- Holds a microscope eyepiece and moves it along its tube, to suit the user's eyesight. One for each eye, 4,000 a year.
- Datum: the ring's lower end.
- Tube: 34 mm outside, thread pitch 1 mm. Its end is bored 30.2 mm, 10 mm deep, to clear the eyepiece's barrel. In the middle setting its end stands 12 mm inside the ring.
- Eyepiece: 30 mm standard barrel, 18 mm long, under a 38 mm shoulder that rests on the ring. It must be held, yet come out for exchange.
- Optics: focal length 25 mm. At least 4 dioptres of correction either way.
- Turned with the fingertips, without looking. The two tubes come as close as 55 mm between centres.
- Skin oil and metal dust.

A 25 mm eyepiece changes by 1000 / 25² = 1.6 dioptres for each millimetre, so 4 dioptres need 2.5 mm. I give 3 mm either way, or 4.8 dioptres, in three turns of the 1 mm thread.

That sets the inside. The tube may enter 15 mm: 12.5 mm of thread and a 2.5 mm relief where the tool runs out. Above it an 11 mm length, bored 30.05 mm, guides the eyepiece. An M3 set screw in the 4.5 mm wall there holds the barrel.

The ring is 26 mm long and turned from 6061 with thread and bore in one chucking, so that the eyepiece stays in line with its tube. The grip is 42 mm across, which leaves 13 mm between the rings at the closest eye spacing. Thirty shallow flutes, 0.7 mm deep, give the fingers hold and are easy to wipe clean. Black anodising resists skin oil.

The part in OpenSCAD (millimetres):

```openscad
// Dioptre ring.

$fn = 96;

TUBE_D = 34;
TUBE_L = 30;
EYEPIECE_D = 30;

DIOPTRE_Z = 18;
DIOPTRE_L = 26;
DIOPTRE_D = 39;
RIB_D = 42;
RIBS = 30;
DIOPTRE_TRAVEL = 3;

RIB_Z = 2;
RIB_L = 17;
FLUTE_D = 4;
FLUTE_OUT = 1.3;

SCREW_D = 3;
SCREW_DEPTH = 6;

CHAMFER = 1;
SEAT_L = 2.5;
eps = 0.01;

module ring() {
    cylinder(h = CHAMFER, r1 = DIOPTRE_D / 2 - CHAMFER, r2 = DIOPTRE_D / 2);
    translate([0, 0, CHAMFER])
        cylinder(h = DIOPTRE_L - CHAMFER, d = DIOPTRE_D);
    translate([0, 0, RIB_Z])
        cylinder(h = RIB_L, d = RIB_D);
}

module flutes() {
    for (i = [0 : RIBS - 1])
        rotate([0, 0, i * 360 / RIBS])
            translate([RIB_D / 2 + FLUTE_OUT, 0, RIB_Z - eps])
                cylinder(h = RIB_L + 2 * eps, d = FLUTE_D);
}

module bore() {
    seat_z = TUBE_L - DIOPTRE_Z + DIOPTRE_TRAVEL - SEAT_L;

    translate([0, 0, -eps])
        cylinder(h = seat_z + 2 * eps, d = TUBE_D);
    translate([0, 0, seat_z])
        cylinder(h = SEAT_L, d = TUBE_D + 0.4);
    translate([0, 0, -eps])
        cylinder(h = DIOPTRE_L + 2 * eps, d = EYEPIECE_D + 0.05);  // 30 F8 after anodising
}

module screw_hole() {
    translate([-DIOPTRE_D / 2 - 1, 0, DIOPTRE_L - 4])
        rotate([0, 90, 0])
            cylinder(h = SCREW_DEPTH + 1, d = SCREW_D);
}

difference() {
    ring();
    flutes();
    bore();
    screw_hole();
}
```
